One small direct drive turns each of the three axes of a camera gimbal. Please design its shaft, 300 a year.

All heights are from the output face of the motor's bell, positive into the drive. The bell's disc is 3.3 mm thick with an 11.5 mm bore; it must sit fast on the shaft and cannot be allowed to pull off. The next link lies against the output face and centres in a bore of 13.6 to 13.7 mm, at least 2 mm deep. Two 10 × 15 × 4 mm bearings start at 3.8 and 11 mm. They slide on, take their preload from a nut with an M9 × 0.75 thread that bears on the second one at 15 mm, and are then bonded. The nut carries a ring magnet read by a magnetic sensor. The shaft may reach to 20 mm.

A slip ring of 5.9 mm diameter, or leads with 5 × 2.8 mm plugs, must pass through the middle. In a hard landing the shaft takes up to 80 N along its axis.

Everything here shares one axis, so the shaft is turned, threaded and parted from bar in one chucking. Stainless 303 cuts cleanly, does not rust in damp air and is practically non-magnetic, so it leaves the sensor's field alone.

A 13.5 mm head, 1.5 mm thick, does two jobs. It centres the next link, and the bell rests on its shoulder, so a landing load of 80 N that pulls the bell out of the drive bears on that shoulder and does not depend on the press fit. Above it an 11.54 mm collar gives 0.04 mm of interference in the bell. A push toward the drive rests on this fit alone, which holds about 1 kN in the aluminium bell at a friction of 0.1.

The journal is 9.98 mm, which leaves 0.02 mm for the bearings to slide and for the adhesive. It ends inside the second bearing, where the shaft necks down to the M9 thread, so the nut can push that bearing's ring freely.

A 6 mm bore runs right through for slip ring and plugs. Sharp edges at its ends would chafe the leads as the shaft turns, so both are rounded by 0.3 mm, the one at the head after parting. The shaft ends at 19.5 mm.

The part in CadQuery (millimetres):

```python
"""Drive shaft."""

import cadquery as cq

DRIVE_DISC = 3.3
SHAFT_D = 10
SHAFT_BORE = 6
SHAFT_HEAD = 13.5
SHAFT_PILOT = 1.5
SHAFT_END = 19.5
COLLAR_D = 11.5
PRESS = 0.04
NUT_THREAD = 9
DRIVE_BEARING_Z = (3.8, 11)
BEARING_BOND = 0.02
JOURNAL_R = (SHAFT_D - BEARING_BOND) / 2
THREAD_Z = 15.4


def turned(profile):
    """A profile of (radius, z) revolved about z."""
    return cq.Workplane("XZ").polyline(profile).close().revolve(360, (0, 0), (0, 1))


SHAFT = [(SHAFT_BORE / 2, -SHAFT_PILOT), (SHAFT_HEAD / 2 - 0.3, -SHAFT_PILOT), (SHAFT_HEAD / 2, 0.3 - SHAFT_PILOT), (SHAFT_HEAD / 2, 0), ((COLLAR_D + PRESS) / 2, 0),
         ((COLLAR_D + PRESS) / 2, DRIVE_DISC), (COLLAR_D / 2 - 0.1, DRIVE_BEARING_Z[0]), (JOURNAL_R, DRIVE_BEARING_Z[0]), (JOURNAL_R, THREAD_Z - 1.8), (NUT_THREAD / 2, THREAD_Z - 1.3),
         (NUT_THREAD / 2, SHAFT_END - 0.5), (NUT_THREAD / 2 - 0.5, SHAFT_END), (SHAFT_BORE / 2, SHAFT_END)]

shaft = turned(SHAFT)
shaft = shaft.edges(cq.selectors.RadiusNthSelector(0)).fillet(0.3)  # both ends of the bore, so that they don't chafe the leads

result = shaft
```
